Two of these beams tie the bows of a twin-hulled boat together, under a sheet-metal cover. Design one; 400 are needed a year.

Datum: the boat's centre line, at deck level.
- The hulls' centre lines are 430 mm to each side. Where the beams cross, the decks begin 368 mm out at the fore beam and 333 mm at the aft one.
- Decks and the floor between them are flush 2 mm aluminium sheet, and the beam is fixed on top of them.
- The cover's rim limits the beam to 452 mm on each side. Cables leave 47 mm free above the deck. Fore and aft there are 25 mm each way from the beam's middle.
- Worst load: one bow is held and the other hangs free, 320 N at 860 mm. Two beams share it, so 138 N m each.
- Dry, but with condensation. Both beams should be alike.

Bending decides this part, and a closed square tube also resists the twist that comes when only one bow is held. I use 40 x 40 x 2 mm tube in 6063-T6, a stock section that can be welded to the decks and floor.

Its section modulus is 3,670 mm³, so 138 N m gives 38 MPa. That leaves room for the softer metal beside the welds. At 40 mm high it passes 7 mm under the cables.

The length is 890 mm, or 445 mm to each side. That puts 77 mm of beam on each deck at the fore station and 112 mm at the aft one, and leaves 7 mm to the cover's rim. One length therefore serves both places. The ends are sawn square, with no holes or cut-outs, and the beam is painted with the hull after welding.

CAD program (CadQuery, mm):

```python
"""Cross beam. z runs along it to port from its starboard end, and y is up: the boat's centre line lies at z = 445, the deck at y = -20."""

import cadquery as cq

BEAM = (40, 40, 2)
BEAM_L = 890

width, height, wall = BEAM

result = (
    cq.Workplane("XY")
    .rect(width, height)
    .rect(width - 2 * wall, height - 2 * wall)
    .extrude(BEAM_L)
)
```
